Design the housing that carries a drive pinion's shaft in the end plate of a gantry bridge. The plate is 25 mm thick, with a 56 mm bore and four M6 threads on a 74 mm circle. Measure from its inner face.

The shaft runs in two ball bearings, 25 × 47 × 12 mm. The outer one bears on a shaft collar, 32 mm across, that begins 25 mm outward; the inner one ends at a circlip 47 mm inward. A sleeve and a spacer keep them apart. The pinion's middle is 55 mm outward and takes 2.6 kN across the shaft. A coupling turns from 56 mm inward on. The shaft must come out complete with its bearings and housing, toward the inside. 100 a year.

Both bearings should sit in one bore, since a shaft in two separately bored parts would run crooked. The housing is therefore a single turned piece that slides into the plate from inside, with a 10 mm flange against the inner face.

With the bearings 60 mm apart and the pinion 36 mm beyond the outer one, that bearing carries 2.6 × 96 / 60 = 4.2 kN. It sits within the plate's thickness, so the load goes almost straight into the plate.

The bore is 46.99 mm, a light press on the outer rings. At its outer end a 42 mm lip holds the first bearing and lets the 32 mm collar through. At the inner end a groove takes a bore circlip, so the whole stack is held without a cover. The body ends at 53 mm, 3 mm before the coupling. Turned 6061 is strong enough here, with at least 4.4 mm of wall round the bearings, and it is anodised.

CAD program (build123d, mm):

```python
"""Bearing housing."""

import math
from functools import cache
from build123d import *

LOW = (Align.CENTER, Align.CENTER, Align.MIN)
CLEAR = {4: 4.5, 5: 5.5, 6: 6.6, 8: 9, 10: 11, 12: 13.5, 16: 18, 20: 22}
LEAD_IN = 0.5
SLIP = 0.03  # off the shaft of a slip or running fit
BEARING_PRESS = 0.01


def polar(r, angle, centre=(0, 0)):
    return centre[0] + r * math.cos(math.radians(angle)), centre[1] + r * math.sin(math.radians(angle))


def bolt_circle(d, first=45):
    return [polar(d / 2, first + 90 * k) for k in range(4)]


SPIGOT = 56
BEARING_D = 47
BEARING_W = 12
CLIP_GROOVE = (49.5, 1.85)
X_BEARINGS = (-47, 13)
X_COLLAR_AT = X_BEARINGS[1] + BEARING_W
CARTRIDGE_D, CARTRIDGE_L, CARTRIDGE_FLANGE, CARTRIDGE_T, CARTRIDGE_LIP, CARTRIDGE_NOSE = 60, 53, 88, 10, 42, 28
CARTRIDGE_HOLES, CARTRIDGE_SEAT = bolt_circle(74), BEARING_D - BEARING_PRESS  # M7


def disc(d, z0, z1, mode=Mode.ADD):
    """A round step from z0 to z1 at each current location."""
    with Locations((0, 0, z0)):
        Cylinder(d / 2, z1 - z0, align=LOW, mode=mode)


def bore(d, z0, z1):
    disc(d, z0, z1, Mode.SUBTRACT)


def rims(builder, d, *heights):
    """The round edges of diameter d at those heights."""
    return [e for e in builder.edges().filter_by(GeomType.CIRCLE) if abs(e.radius - d / 2) < 1e-3 and any(abs(e.arc_center.Z - z) < 1e-3 for z in heights)]


@cache
def make_bearing_housing():
    with BuildPart() as housing:
        disc(CARTRIDGE_D, -CARTRIDGE_L, -CARTRIDGE_T)
        disc(CARTRIDGE_FLANGE, -CARTRIDGE_T, 0)
        disc(SPIGOT - SLIP, 0, CARTRIDGE_NOSE)
        Hole(CARTRIDGE_LIP / 2)
        bore(CARTRIDGE_SEAT, -CARTRIDGE_L, X_COLLAR_AT)
        bore(CLIP_GROOVE[0], X_BEARINGS[0] - CLIP_GROOVE[1], X_BEARINGS[0])
        chamfer(rims(housing, CARTRIDGE_SEAT, -CARTRIDGE_L) + rims(housing, SPIGOT - SLIP, CARTRIDGE_NOSE), LEAD_IN)
        with Locations(*CARTRIDGE_HOLES):
            Hole(CLEAR[6] / 2)
    return housing.part


result = make_bearing_housing()
```
